This part closes the top of a rack battery whose cell bars stay live at up to 55 V. Sizes are in mm: x from the case's middle, y back from its front face, z up from its underside.
- The case is 442 wide and 390 deep. Above a shoulder ending at z = 120, its rim is set in to x = ±219.5 and y = 388.5. The outside must end up flush.
- The front wall, at y = 0 to 1.2, rises to z = 131.8 and carries the lid's front edge. The set-in rim ends at z = 130.6.
- The rim has M3 threads in each side at y = 18 and 297, z = 126.
- A cast front unit butts against y = 0, up to z = 132.
- Rack ears, fitted afterwards, stand 0.5 off the sides at y = 18.5 to 21, across the front threads.
- Insulating film over the cells reaches z = 131. The whole module must stay under 133.35.
- It must be earthed through the case and come off for service.
- Quantity: 4,000 a year.

Height decides the sheet. With its top at z = 133, a 1.2 mm lid leaves 0.8 mm over the film and 0.35 mm under the limit. DC01 is laser cut, folded and powder coated, which needs no large press tool for 4,000 a year.

Skirts 12 mm deep are folded down at both sides and the rear. They end at z = 121, 1 mm above the shoulder, with 0.3 mm of play to the rim. The front edge stays flat, because the cast unit stands directly against it.

The four M3 screws are countersunk. A raised head at y = 18 would meet the ear, which passes only 0.5 mm from the side. The holes lie close to the bends, so they are drilled and countersunk after folding, in a jig. The countersinks are masked from the paint, so the screws earth the lid. Both rear corners are relieved where the folds meet.

The model, in OpenSCAD:

```openscad
// Lid.

$fn = 96;

CASE_W = 442;
CASE_D = 390;
CASE_H = 133;
SHEET = 1.2;
SHEET_R = 1.2;
CORNER_GAP = 0.2;
SIDE = CASE_W / 2;
BETWEEN_SIDES = SIDE - SHEET - CORNER_GAP;
SKIRT = 12;
LID_SCREW_Y = [18, 297];
LID_SCREW_Z = 126;
LID_SINK = 6.3;
LID_HOLE = 4.7;
BOTH = [-1, 1];

bend = SHEET + SHEET_R;
eps = 0.01;


function arc(centre, r, from, to) =
    let (steps = $fn / 4)
    [for (i = [0 : steps])
        let (a = from + (to - from) * i / steps)
        centre + r * [cos(a), sin(a)]];

// The section of a bent sheet, from 0 (the lid's middle line, or its front edge) out to reach and down the skirt.
module bent(reach) {
    centre = [reach - bend, CASE_H - bend];
    polygon(concat(
        [[reach, CASE_H - SKIRT]],
        arc(centre, bend, 0, 90),
        [[0, CASE_H], [0, CASE_H - SHEET]],
        arc(centre, SHEET_R, 90, 0),
        [[reach - SHEET, CASE_H - SKIRT]]
    ));
}

module lid_across() {
    translate([0, CASE_D, 0])
        rotate([90, 0, 0])
            linear_extrude(CASE_D) {
                bent(SIDE);
                mirror([1, 0]) bent(SIDE);
            }
}

module lid_along() {
    rotate([90, 0, 90])
        linear_extrude(2 * BETWEEN_SIDES, center = true)
            bent(CASE_D);
}

// A countersunk hole, down from z = 0 through the sheet.
module screw_hole() {
    sink = (LID_SINK - LID_HOLE) / 2;
    translate([0, 0, -SHEET - eps])
        cylinder(h = SHEET + 2 * eps, d = LID_HOLE);
    translate([0, 0, -sink])
        cylinder(h = sink + eps, d1 = LID_HOLE, d2 = LID_SINK + 2 * eps);
}

module lid() {
    difference() {
        union() {
            difference() {
                lid_across();
                translate([0, CASE_D, CASE_H])
                    cube([CASE_W + 2 * eps, 2 * bend, 2 * bend], center = true);
            }
            lid_along();
        }
        // corner reliefs
        for (sx = BOTH)
            translate([sx * SIDE, CASE_D, CASE_H])
                cube(2 * (bend + CORNER_GAP), center = true);
        for (sx = BOTH, y = LID_SCREW_Y)
            translate([sx * SIDE, y, LID_SCREW_Z])
                rotate([0, sx * 90, 0])
                    screw_hole();
    }
}

lid();
```
